A drone's hollow front right arm is open underneath, and one piece must close it and also be the landing leg below the motor. Take the motor's axis and the arm's lower rim beneath it as datum: the ground is 38.4 mm down, and the floor of the motor cup, 18.8 mm across inside, is 4.7 mm up, with the motor's four M1.6 threads above it on an 11 mm circle. The channel runs 62 mm inboard from the axis; it is 8.8 mm wide, narrowing to 6.7 mm between 28 and 55 mm inboard, and has screw bosses 21.4 and 54.4 mm inboard, 2.3 mm above the rim. The motor's three 0.8 mm leads come down through the cup's floor 7 mm inboard and run along the channel. The arm folds back against the body; on that side the housing of the rear hinge then stands 6 mm from the motor's axis, 8 to 25 mm below the rim, and the leg must clear it. A firm landing puts 3.5 N on the foot from below or from the side, on grass or hard floors. The yearly need is 200,000.

The side load governs: 3.5 N at 38.4 mm is about 134 N·mm at the root. I make the leg a tapering tube with 1 mm walls, 8.8 x 9.4 mm at the top and 6 x 6.4 mm near the foot. That puts about 2 MPa in the tube, which is little for ABS. The weak place is the joint between the leg and the thin lid.

Bosses and ribs therefore rise from the lid to the cup's floor, and three of the motor's screws clamp them there. A knock passes into the cup instead of bending the lid. The fourth motor screw lies over the leg's hollow. The ribs end 2 mm inboard of the motor's axis, short of the leads.

The leg's centre stands 2.5 mm outboard of that axis and 4.2 mm to the side away from the body. Toward the rear hinge's housing the leg then reaches at most 2 mm from the axis, so of the 6 mm there at least 4 mm stay free when the arm is folded.

The lid is 1 mm thick and sits inside the channel, flush with the rim and with 0.1 mm to spare at each side. Two 1.4 mm tapping screws hold it along the beam, with their heads sunk in wells. The leg's hollow opens upward, so the whole piece comes out of a two-plate mould.

The part in build123d (millimetres):

```python
"""Front right leg.

The origin lies on the arm's hinge axis, with z up; u runs along the arm from there.
The motor's axis stands at x = -69.9, y = -35.8, and the arm's rim beneath it is at z = -2.3.
"""

import math
from functools import cache
from build123d import *

WALL = 1.2
THIN = 1.0  # walls of arm and leg, and the lid
RIB_DRAFT = 0.8
PLAY = 0.2
FAR = 150  # reach of cutting bodies
SMALL_CLEAR = 1.6
SMALL_SINK = 2.9
RIM_Z = 17.4  # height of the rear arms' hinges in the drone, less PLAY; it does not shape this leg
LEDGE_Z = 40.5  # the same for the front arms' hinges
EYE_R = 5.3
DOUBLER = (6.5, 23, 50, 1.05)  # a front arm lands on its leg, so its walls are doubled: from, full to, run out at, thickness
CUP_R = 10.4
CUP_BLEND = 4
ARMS = {
    "front": dict(hinge=(24.2, -17.2, LEDGE_Z + PLAY), hand=1, heading=-24.1, fold=113.7, length=78.4, offset=4.1, width=10.8, flare=7.5, heel=8, neck=17, top=9.9, cup=8.7, seat=3.6,
                  sole=[(14, 0), (15, -0.1), (95, -2.9)], foot=(2.5, -4.2, 8.8, 9.4), toe=(3, -4.9, 6, 6.4), drop=40.7,
                  webs=[[(1.9, -1.7), (8.6, -9.6)], [(7.4, -9.5), (9, -3)], [(2.6, -0.5), (9, -2.4), (16.5, -3.2)]],
                  clamped=(0, 1, 2), ribs=[(-1.95, -0.85, -6.4, 3.9), (-1.9, 8.6, -0.55, 0.55), (3.35, 4.45, 0, 1.8)]),
    "rear": dict(hinge=(24.2, 45, RIM_Z + PLAY), hand=-1, heading=27, fold=115.2, length=72, offset=2.2, width=9.2, flare=6, heel=3.5, neck=13.5, top=9, cup=8, seat=2.9,
                 sole=[(17.5, 0), (19, -2.7), (88, -1.7)], foot=(0, -5.8, 8.6, 6), toe=(0, -6.4, 5.2, 3.8), drop=12,
                 webs=[[(1.5, -2), (6.2, -7)], [(5.9, -7), (7.4, -1.5)], [(2.6, 0.1), (8, -0.8), (15, -0.8)]],
                 clamped=(0, 1), ribs=[(-1.9, 1.9, -8.85, -7.75), (-1.9, 1.9, -3.85, -2.75), (-0.55, 0.55, -3.3, 4.4), (-1.9, 1.9, 3.35, 4.45)]),
}
COVER_INSET, COVER_SCREW_INSETS, MOTOR_SINK = 2, (7, 11), 3.5
HEEL_R = 4
FLARE_R = 7
MOTOR_PCD = 11


def outline(corners, plane=Plane.XY):
    """A flat face through corners (x, y) or (x, y, radius), looking along the plane's normal."""
    points = [Vector(*c[:2]) for c in corners]
    ends = []
    for i, p in enumerate(points):
        radius = corners[i][2] if len(corners[i]) > 2 else 0
        a, b = (points[i - 1] - p).normalized(), (points[(i + 1) % len(points)] - p).normalized()
        half = math.acos(max(-1, a.dot(b))) / 2
        run = radius / math.tan(half)
        ends.append((p + a * run, p + (a + b).normalized() * (radius / math.sin(half) - radius), p + b * run) if radius else (p,))
    edges = []
    for here, after in zip(ends, ends[1:] + ends[:1]):
        edges += [Edge.make_three_point_arc(*here)] if len(here) > 1 else []
        edges.append(Edge.make_line(here[-1], after[0]))
    face = Face(Wire(edges))
    return plane * (face if face.normal_at().Z > 0 else -face)


def rect(x0, x1, y0, y1, radius=0):
    return [(x0, y0, radius), (x1, y0, radius), (x1, y1, radius), (x0, y1, radius)]


def inset(corners, by):
    """The same outline, moved inward."""
    points = [Vector(*c[:2]) for c in corners]
    way = math.copysign(1, sum(a.cross(b).Z for a, b in zip(points, points[1:] + points[:1])))
    out = []
    for i, p in enumerate(points):
        a, b = ((q - r).normalized() for q, r in ((p, points[i - 1]), (points[(i + 1) % len(points)], p)))
        normal = Vector(-a.Y - b.Y, a.X + b.X) * (way / (1 + a.dot(b)))
        radius = corners[i][2] if len(corners[i]) > 2 else 0
        out.append((*tuple(p + normal * by)[:2], radius and max(radius - by * math.copysign(1, way * a.cross(b).Z), 0.3)))
    return out


def stack(*layers, plane=Plane.XY):
    """A solid through outlines at heights: (z, corners), ..."""
    return Solid.make_loft([outline(corners, plane.offset(z)).outer_wire() for z, corners in layers], ruled=True)


def block(corners, z0, z1, draft=RIB_DRAFT, plane=Plane.XY):
    """A prism that has the outline at z0 and narrows toward z1."""
    if not draft:
        return Solid.extrude(outline(corners, plane.offset(z0)), plane.z_dir * (z1 - z0))
    return stack((z0, corners), (z1, inset(corners, abs(z1 - z0) * math.tan(math.radians(draft)))), plane=plane)


def pin(at, d, z0, z1, draft=RIB_DRAFT, plane=Plane.XY):
    """A round boss or core pin of diameter d at z0 that narrows toward z1."""
    foot = Plane(plane.from_local_coords((*at[:2], z0)), x_dir=plane.x_dir, z_dir=plane.z_dir * (z1 - z0))
    if not draft:
        return Solid.make_cylinder(d / 2, abs(z1 - z0), foot)
    return Solid.make_cone(d / 2, d / 2 - abs(z1 - z0) * math.tan(math.radians(draft)), abs(z1 - z0), foot)


def polar(radius, angle):
    return radius * math.cos(math.radians(angle)), radius * math.sin(math.radians(angle))


def heel_angle(kind):
    """Where the straight flank of the heel touches the eye."""
    a = ARMS[kind]
    knee = Vector(a["heel"], -a["offset"] - a["width"] / 2)
    return math.degrees(math.atan2(knee.Y, knee.X) - math.acos(EYE_R / knee.length))


def arm_plan(kind, wall):
    """The outline of eye, neck, beam and motor cup; with a wall, that of the channel inside."""
    a = ARMS[kind]
    front, back, cup = -a["offset"] - a["width"] / 2 + wall, -a["offset"] + a["width"] / 2 - wall, Vector(a["length"], -a["offset"])
    eye, blend, radius, half = EYE_R - wall, CUP_BLEND + wall, CUP_R - wall, a["width"] / 2 - wall
    run = math.sqrt((radius + blend) ** 2 - (half + blend) ** 2)
    centres = [cup + Vector(-run, s * (half + blend)) for s in (-1, 1)]
    starts, meets = [cup + Vector(-run, s * half) for s in (-1, 1)], [cup + (c - cup).normalized() * radius for c in centres]
    middles = [c + (s + m - c * 2).normalized() * blend for c, s, m in zip(centres, starts, meets)]
    knee = Vector(a["flare"], back + wall)
    tangent = math.degrees(math.atan2(knee.Y, knee.X) + math.acos(EYE_R / knee.length))
    shoulder = Vector(*polar(eye, tangent))
    flare_at = knee + (FLARE_R * math.tan(math.radians(90 - tangent) / 2), FLARE_R)
    flare = [flare_at - polar(FLARE_R + wall, angle) for angle in (90, 45 + tangent / 2, tangent)]
    touch = heel_angle(kind)
    heel_at = Vector(a["heel"] + HEEL_R * math.tan(math.radians(-90 - touch) / 2), front - wall + HEEL_R)
    heel, heel_from = [heel_at + polar(HEEL_R - wall, angle) for angle in (touch, touch / 2 - 45, -90)], Vector(*polar(eye, touch))
    arc, line = Edge.make_three_point_arc, Edge.make_line
    return Wire([
        line(heel_from, heel[0]), arc(*heel), line(heel[2], starts[0]), arc(starts[0], middles[0], meets[0]),
        arc(meets[0], cup + Vector(radius, 0), meets[1]), arc(meets[1], middles[1], starts[1]), line(starts[1], flare[0]), arc(*flare), line(flare[2], shoulder), arc(shoulder, polar(eye, 130), heel_from),
    ])


def lengthwise(profile):
    return block(profile, -30, 30, 0, Plane.XZ)


def sole_z(kind, u):
    (u0, z0), (u1, z1) = ARMS[kind]["sole"][1:]
    return z0 + (z1 - z0) * (u - u0) / (u1 - u0)


def under_sole(kind, rise=0):
    line = [(-FAR, 0), *ARMS[kind]["sole"], (FAR, sole_z(kind, FAR))]
    return lengthwise([(u, z + rise) for u, z in line] + [(FAR, -60), (-FAR, -60)])


def motor_at(kind):
    return ARMS[kind]["length"], -ARMS[kind]["offset"]


def doublers(kind, more=0):
    """The plans of the strips that thicken both walls of a front arm."""
    a, (start, full, end, thick) = ARMS[kind], DOUBLER
    inner, out = a["width"] / 2 - THIN, THIN / 2
    strips = [[(first, inner + out), (first + 2, inner - thick - more), (full, inner - thick - more), (end, inner - more), (end, inner + out)] for first in (start, start + 3)]
    return [[(u, way * v - a["offset"]) for u, v in strip] for way, strip in zip((-1, 1), strips)] if kind == "front" else []


def cover_from(kind):
    return ARMS[kind]["sole"][1][0] + COVER_INSET


def cover_screws(kind):
    a = ARMS[kind]
    return [(u, -a["offset"]) for u in (cover_from(kind) + COVER_SCREW_INSETS[0], a["length"] - CUP_R - COVER_SCREW_INSETS[1])]


def motor_screws(kind, clamped):
    """The motor's screws that also clamp the cover, or those that lie over the leg."""
    return [tuple(Vector(*motor_at(kind)) + Vector(*polar(MOTOR_PCD / 2, 45 + 90 * k)))[:2] for k in range(4) if (k in ARMS[kind]["clamped"]) == clamped]


def cover_seat_z(kind, u):
    """Where a cover's boss meets the arm's."""
    return sole_z(kind, u) + 2.3


def arm_place(kind, side):
    """Turns a shape from the beam's own axes to the way it lies on its hinge."""
    a = ARMS[kind]

    def place(shape):
        shape = shape.mirror(Plane.XZ) if a["hand"] * side < 0 else shape
        return shape.transform_shape(Matrix()).rotate(Axis.Z, a["heading"] if side > 0 else 180 - a["heading"])

    return place


def leg_form(kind, wall):
    """The long leg of a front arm or the short foot of a rear one; with a wall, its hollow."""
    a = ARMS[kind]
    u, v = motor_at(kind)
    plan = lambda du, dv, long, wide: inset(rect(u + du - long / 2, u + du + long / 2, v + dv - wide / 2, v + dv + wide / 2, 0.28 * min(long, wide)), wall)
    top = sole_z(kind, u)
    if wall:
        return stack((wall * 1.5 - a["drop"], plan(*a["toe"])), (top, plan(*a["foot"])), (top + 3, inset(plan(*a["foot"]), -0.05)))
    return stack((-a["drop"], inset(plan(*a["toe"]), 0.5)), (0.6 - a["drop"], plan(*a["toe"])), (top + 0.3, plan(*a["foot"])))


@cache
def cover_solid(kind):
    """The lid of the arm's channel, with the leg or foot."""
    a = ARMS[kind]
    u, v = motor_at(kind)
    with BuildPart() as cover:
        extrude(Face(Pos(0, 0, -5) * arm_plan(kind, THIN + 0.1)), amount=8, dir=(0, 0, 1))
        add(under_sole(kind, THIN), mode=Mode.INTERSECT)
        add([under_sole(kind), lengthwise(rect(-FAR, cover_from(kind), -9, 9)), *(block(plan, -9, 9, 0) for plan in doublers(kind, 0.15))], mode=Mode.SUBTRACT)
        add(leg_form(kind, 0) - (pin((u, v), 30, sole_z(kind, u) - 2, 5, 0) - under_sole(kind) - pin((u, v), 2 * (CUP_R - THIN - 0.15), -9, 9, 0)))
        add([pin(at, 4.9, sole_z(kind, at[0]) + 0.4, cover_seat_z(kind, at[0])) for at in cover_screws(kind)])
        # Ribs lead a knock on the leg to the cup's floor, to which the motor's screws clamp them
        add([pin(at, MOTOR_SINK + 2.2, sole_z(kind, u) + 0.5, a["seat"] - WALL) for at in motor_screws(kind, True)])
        add([Pos(u, v) * block(rect(*plan), sole_z(kind, u) + 0.5, a["seat"] - WALL) for plan in a["ribs"]])
        add(leg_form(kind, THIN) & pin((u, v), 2 * (CUP_R - 2 * THIN), 3, -60), mode=Mode.SUBTRACT)
        add(cover_holes(kind), mode=Mode.SUBTRACT)
    return cover.part


def cover_wells(kind):
    """For each screw through a cover: its place, the top of its boss, and the diameters of well and hole."""
    wells = [(at, cover_seat_z(kind, at[0]), SMALL_SINK, SMALL_CLEAR) for at in cover_screws(kind)]
    return wells + [(at, ARMS[kind]["seat"] - WALL, MOTOR_SINK, 1.8) for at in motor_screws(kind, True)]


def cover_holes(kind):
    return [hole for at, z, well, d in cover_wells(kind) for hole in (pin(at, well, z - THIN, -3.5, -RIB_DRAFT), pin(at, d, z - 2, z, 0))]


solid = cover_solid("front")
kind = "front"
side = -1

with BuildPart() as piece:
    add(arm_place(kind, side)(solid))

result = piece.part
```
